Design the middle section of a prosthetic finger, 150 a year. Datum is its rear hinge; x to the tip, y to the thumb, z to the back.

Rear: it turns 90° on a 2.9 mm barrel in a 9 mm fork with cheeks of 7.2 mm radius. Front: the fingertip hinges at x 27, z 4.5 on another such barrel, bends 80°, and has a tongue 8.5 mm wide.

A steel bar 1.2 mm thick and 4.2 mm over its eyes crosses inside, from x 4.1, z 2.5 to x 29.3, z -0.4, centred at y -3.5. Its front pin moves with the fingertip. The pin's head is 3.4 mm across and 0.5 mm thick, from y -4.2 outward, and must not work out. The bar's rear pin is fixed in the rear fork's cheek and has a like head, from y -2.8 to -2.3, which this part must shut in. On that side a 4.7 mm hub round the barrel stands out from the fork's cheek to y -2.25 and keeps the tongue central.

The 1 mm drive cord arrives from behind at y 2.5 along the belly and ends here in a knot, pulling up to 100 N; the knot must be reachable. A 1.2 mm return elastic passes along the back. The fingertip takes 30 N backward, 40 mm out.

So many passages cross in so small a body that I print it in PA12 powder and ream the hinges.

The rear tongue fills the fork except on the bar's side, where it ends at y -2 to let the bar pass. That is 0.3 mm off the rear pin's head, so the pin cannot leave its cheek, and 0.25 mm off the hub, which the tongue meets first. Even at 90° the 5 mm heel covers the middle of that head, 4.8 mm from the hinge. A shoulder above the 5 mm round heel stops the joint at straight: 30 N x 40 mm over 6.6 mm is about 180 N, on some 14 mm², or 13 MPa.

The front is a fork 9 mm wide in a 14 mm body. The bar pin's head sticks into one cheek, so I cut it a curved track 0.8 mm deep. The cheek's outer wall then keeps the pin in once the joint is bent. At straight a notch lets it be pressed in, and there only its press fit holds it.

The cord enters a 1.5 mm eye with a bell mouth and is knotted 6.5 mm further on, in a 3.2 mm wide pocket open to the belly. The knot thus bears on solid nylon and can be got at.

CAD program (build123d, mm):

```python
"""Ring middle phalanx."""

import math
from bisect import bisect
from itertools import accumulate
from build123d import *

LEAD_IN, GAP = 0.3, 0.3  # chamfer at bores; room between printed faces that move
REAM_STOCK = 0.01  # printed holes come out 0.1 to 0.2 small and are reamed; they are drawn a shade under the reamer
CORD_BORE = 2
FINGER_PITCH = 19
RING_Y = 10.6
FINGERS = {"Ring": (RING_Y, 35, 27), "Little": (RING_Y + FINGER_PITCH, 27, 23.5)}  # y, proximal and middle length
PROXIMAL_W = 15
MIDDLE_W = 14
END_RISE = 4.5
FORK_W, TONGUE_W = 9, 8.5
KNUCKLE_R, MIDDLE_R, END_R = 5.6, 5, 3.4  # the round heels that the elastic runs on
MIDDLE_NECK = 4.5
DISTAL_NECK = 5
MIDDLE_CHEEK_R, END_CHEEK_R, MIDDLE_SEAM, END_SEAM = 7.2, 4.4, 3, 2
FINGER_BORE = 3
FINGER_BARREL_D = 2.9
FINGER_RECESS_D = 4.6
BARREL_SEAT_Y, SCREW_SEAT_Y = -6.5, 5.9  # takes an ISO 7045 M2 head
LOBE_R = 2.5
JOURNAL_L = 1.4
PIN_HEAD_D = 3.4
PIN_HEAD_T = 0.5
SHOULDER_A_Y = GAP - FORK_W / 2  # the one pin's shoulder bears on the proximal phalanx's cheek, the other's on the distal phalanx's lobe
SHOULDER_B_Y = SHOULDER_A_Y + JOURNAL_L
FLANK_Y = SHOULDER_B_Y + PIN_HEAD_T + GAP  # the middle phalanx's tongue shuts the first pin in
CRANK_B = (5.4, -65)
END_BEND = 80  # room for what the bar gives at a fully bent middle joint
CORD_Y = 2.5
ELASTIC_D = 1.2
ELASTIC_BORE = 1.8
ELASTIC_Y = 0.5
ELASTIC_KNUCKLE_Y = -1.8
MIDDLE_CORD_X = 14
MIDDLE_CORD_Z = -4.5
MIDDLE_CORD_BORE = 1.5
CORD_GROOVE_W = 2.2
EYE_ARCS = [(2.5, 40)]  # the bell mouth of the cord's eye in the middle phalanx
CORD_KNOT_BACK, CORD_KNOT_W = 6.5, 3.2  # pocket for the cord's knot, behind the end joint
KNOT_X = 9.5


def middle_rows(length):
    return [(-6, MIDDLE_W, -MIDDLE_NECK, 7.8, 3.6), (1, MIDDLE_W, -MIDDLE_NECK, 7.9, 3.6), (10.5, MIDDLE_W, -MIDDLE_NECK, 8.8, 4),
            (16, MIDDLE_W, -7.3, 9.2, 4.2), (length - 2, MIDDLE_W, -6.5, 9.9, 4.2), (length + 5, MIDDLE_W, -6.2, 10, 4.2)]


def turned(point, angle):
    c, s = math.cos(math.radians(angle)), math.sin(math.radians(angle))
    return point[0] * c - point[1] * s, point[0] * s + point[1] * c


PIN_B = turned((CRANK_B[0], 0), CRANK_B[1])


def eased(rows, count, sizes):
    """Rows at even steps, on curves through the given ones that never overshoot. sizes: the columns that are lengths."""
    steps = [math.hypot(b[0] - a[0], max(abs(b[i] - a[i]) for i in sizes)) for a, b in zip(rows, rows[1:])]
    rates = [[(v - u) / h for u, v in zip(a, b)] for a, b, h in zip(rows, rows[1:], steps)]
    slopes = [rates[0], *([2 * p * q / (p + q) if p * q > 0 else 0 for p, q in zip(a, b)] for a, b in zip(rates, rates[1:])), rates[-1]]
    run, out = [0, *accumulate(steps)], []
    for i in range(count):
        k = min(bisect(run, s := run[-1] * i / (count - 1)), len(steps)) - 1
        t, h = (s - run[k]) / steps[k], steps[k]
        out.append([(1 + 2 * t) * (1 - t) ** 2 * a + t * (1 - t) ** 2 * h * p + t * t * (3 - 2 * t) * b + t * t * (t - 1) * h * q
                    for a, b, p, q in zip(rows[k], rows[k + 1], slopes[k], slopes[k + 1])])
    return out


def finger_body(rows):
    """A phalanx before its joints are cut: rounded sections lofted along X."""
    with BuildPart() as body:
        for x, width, belly, back, corner in eased(rows, 20, (1, 2, 3)):
            with BuildSketch(Plane.YZ.offset(x)):
                with Locations((0, (belly + back) / 2)):
                    RectangleRounded(width, back - belly, min(corner, 0.48 * (back - belly)))
        loft()
    return body.part


def route(points):
    """Straights through the points, joined by arcs as wide as there is room for."""
    p, edges = [Vector(q) for q in points], []
    start = p[0]
    for k in range(1, len(p) - 1):
        back, on = p[k - 1] - p[k], p[k + 1] - p[k]
        reach = min(back.length * (0.9 if k == 1 else 0.47), on.length * (0.9 if k == len(p) - 2 else 0.47))
        a, b = p[k] + back.normalized() * reach, p[k] + on.normalized() * reach
        edges += [Edge.make_line(start, a), Edge.make_tangent_arc(a, -back, b)]
        start = b
    return [*edges, Edge.make_line(start, p[-1])]


def pipe(points, d, over=0):
    """A round rod along that route, run on straight by over at both ends."""
    edges = route(points)
    if over:
        first, *between, last = edges
        edges = [Edge.make_line(first @ 0 - (first % 0) * over, first @ 1), *between, Edge.make_line(last @ 0, last @ 1 + (last % 1) * over)]
    return Solid.sweep(Face(Wire.make_circle(d / 2, Plane(edges[0] @ 0, z_dir=edges[0] % 0))), Wire(edges))


def rod(a, b, d):
    a, b = Vector(a), Vector(b)
    return Solid.make_cylinder(d / 2, (b - a).length, Plane(a, z_dir=b - a))


def bell(d, arcs, over=0):
    """A trumpet that opens a bore on tangent arcs, so that no edge saws the cord. Its rim is on z = 0 and faces +Z; it runs on straight by over."""
    angles = [math.radians(a) for a in accumulate((angle for _, angle in arcs), initial=0)]
    throat = (d / 2, -sum(radius * (math.sin(b) - math.sin(a)) for (radius, _), a, b in zip(arcs, angles, angles[1:])))
    with BuildPart() as trumpet:
        with BuildSketch(Plane.XZ):
            with BuildLine():
                side = Line((d / 2, throat[1] - GAP), throat)
                for radius, angle in arcs:
                    side = JernArc(side @ 1, side % 1, radius, -angle)
                rim = side @ 1
                Polyline(rim, *([(rim.X, over)] if over else []), (0, over), (0, throat[1] - GAP), (d / 2, throat[1] - GAP))
            make_face()
        revolve(axis=Axis.Z)
    return trumpet.part


def side_plane(y):
    """X and Z as a sketch's axes at that y; it extrudes toward -Y."""
    return Plane.XZ.offset(-y)


def bore(d, y0, y1, x=0, z=0):
    """A pivot hole along Y with a lead-in at both mouths."""
    r, lead = (d - REAM_STOCK) / 2, LEAD_IN
    with BuildPart() as hole:
        with BuildSketch(Plane.XY.offset(z)):
            with Locations((x, 0)):
                Polygon((0, y0), (r + lead, y0), (r, y0 + lead), (r, y1 - lead), (r + lead, y1), (0, y1), align=None)
        revolve(axis=Axis((x, 0, z), (0, 1, 0)))
    return hole.part


def fork_pivot(x, z):
    """The barrel's seats through both cheeks, with recesses for the two heads."""
    return [bore(FINGER_BARREL_D, BARREL_SEAT_Y, SCREW_SEAT_Y + LEAD_IN, x, z),
            *(rod((x, y, z), (x, math.copysign(PROXIMAL_W, y), z), FINGER_RECESS_D) for y in (BARREL_SEAT_Y, SCREW_SEAT_Y))]


def heel_cut(radius):
    """All that lies behind the pivot but a round heel; the shoulder left above it is the stop at straight."""
    with BuildSketch() as cut:
        Rectangle(20, 30, align=(Align.MAX, Align.CENTER))
        Circle(radius, mode=Mode.SUBTRACT)
    return cut.sketch


def cheek_room(radius, seam):
    """What a tongue gives up on each side for the fork's cheeks."""
    with BuildSketch() as room:
        with Locations((seam + GAP, 0)):
            Rectangle(20, 30, align=(Align.MAX, Align.CENTER))
        Circle(radius + GAP)
    return room.sketch


def elastic_points(finger):
    """The return elastic's way through each phalanx: entry, a point between, and exit."""
    _, first, second = FINGERS[finger]
    knuckle_z, middle_z, end_z = (r + ELASTIC_D / 2 for r in (KNUCKLE_R, MIDDLE_R, END_R))
    return ([(0, ELASTIC_KNUCKLE_Y, knuckle_z), (first / 2, (ELASTIC_KNUCKLE_Y + ELASTIC_Y) / 2, middle_z - 0.4), (first, ELASTIC_Y, middle_z)],
            [(0, ELASTIC_Y, middle_z), (second - 5, ELASTIC_Y, END_RISE + end_z - 1), (second, ELASTIC_Y, END_RISE + end_z - 0.4)],
            [(0, ELASTIC_Y, end_z - 0.4), (5, ELASTIC_Y, end_z - 1.6), (KNOT_X, 0, 0)])


def channel(points, d, over=1.5):
    """A bore through the points that runs out past both ends."""
    p = [Vector(q) for q in points]
    return pipe([p[0] + (p[0] - p[1]).normalized() * over, *p[1:-1], p[-1] + (p[-1] - p[-2]).normalized() * over], d)


def cord_eye(finger):
    """Entry of the cord in the middle phalanx, and the wall that its knot bears on."""
    return [(x, CORD_Y, MIDDLE_CORD_Z) for x in (MIDDLE_CORD_X, FINGERS[finger][2] - CORD_KNOT_BACK)]


finger = "Ring"

length, eye = FINGERS[finger][2], cord_eye(finger)
stop = [turned((x, -DISTAL_NECK), -END_BEND) for x in (1.5, 15)]
lobe_room, head_room = CRANK_B[0] + LOBE_R + GAP, PIN_HEAD_D / 2 + GAP
with BuildPart() as part:
    add(finger_body(middle_rows(length)))
    with BuildSketch(Plane.XZ):
        add(heel_cut(MIDDLE_R))
        with BuildSketch(mode=Mode.PRIVATE) as nose:
            Polygon((END_SEAM, 12), (END_SEAM, 0), (0, 0), *stop, (12, -16), (12, 12), align=None)
            Circle(END_CHEEK_R, mode=Mode.SUBTRACT)
        with Locations((length, END_RISE)):
            add(nose.sketch)
    extrude(amount=MIDDLE_W, both=True, mode=Mode.SUBTRACT)
    for y in (-TONGUE_W / 2, TONGUE_W / 2 + 5):  # the tongue
        with BuildSketch(side_plane(y)):
            add(cheek_room(MIDDLE_CHEEK_R, MIDDLE_SEAM))
        extrude(amount=5, mode=Mode.SUBTRACT)
    with BuildSketch(Plane.XZ):  # the fork
        with Locations((length, END_RISE)):
            Circle(lobe_room)
            Rectangle(20, 12, align=(Align.CENTER, Align.MIN), mode=Mode.SUBTRACT)
            Circle(END_R + GAP)
            Rectangle(12, 24, align=(Align.MIN, Align.CENTER))
    extrude(amount=FORK_W / 2, both=True, mode=Mode.SUBTRACT)
    with BuildSketch(side_plane(FLANK_Y)):  # the bar's passage
        Polygon((-8, 10), (-8, -8), (MIDDLE_SEAM + 1, -8), (MIDDLE_SEAM + 1, -1.5), (length, -3.5), (length, END_RISE), (8, 5.6), (MIDDLE_SEAM + 1, 6.4), (MIDDLE_SEAM + 1, 10), align=None)
    extrude(amount=FORK_W / 2 + FLANK_Y, mode=Mode.SUBTRACT)
    with BuildSketch(side_plane(-FORK_W / 2)):  # the second pin's head runs in a track in the cheek, which keeps it in
        with Locations((length, END_RISE)):
            Circle(CRANK_B[0] + head_room)
            Circle(CRANK_B[0] - head_room, mode=Mode.SUBTRACT)
            Rectangle(20, 12, align=(Align.CENTER, Align.MIN), mode=Mode.SUBTRACT)
    extrude(amount=PIN_HEAD_T + GAP, mode=Mode.SUBTRACT)
    with BuildSketch(side_plane(-FORK_W / 2)):  # and is pressed in through a notch
        with Locations((length + PIN_B[0], END_RISE + PIN_B[1])):
            Circle(head_room - 0.1)
    extrude(amount=MIDDLE_W, mode=Mode.SUBTRACT)
    with Locations((MIDDLE_CORD_X, CORD_Y, MIDDLE_CORD_Z + CORD_BORE / 2)):  # open groove up to the cord's eye
        Box(MIDDLE_CORD_X - 3, CORD_GROOVE_W, 6, align=(Align.MAX, Align.CENTER, Align.MAX), mode=Mode.SUBTRACT)
    with Locations((eye[1][0], CORD_Y, MIDDLE_CORD_Z + CORD_KNOT_W / 2)):  # the knot's pocket
        Box(CORD_KNOT_BACK, CORD_KNOT_W, 6, align=(Align.MIN, Align.CENTER, Align.MAX), mode=Mode.SUBTRACT)
    add([channel(eye, MIDDLE_CORD_BORE, 1), Plane(eye[0], z_dir=(-1, 0, 0)) * bell(MIDDLE_CORD_BORE, EYE_ARCS, 1)], mode=Mode.SUBTRACT)
    add(channel(elastic_points(finger)[1], ELASTIC_BORE), mode=Mode.SUBTRACT)
    add([bore(FINGER_BORE, FLANK_Y, TONGUE_W / 2), *fork_pivot(length, END_RISE)], mode=Mode.SUBTRACT)

result = part.part
```
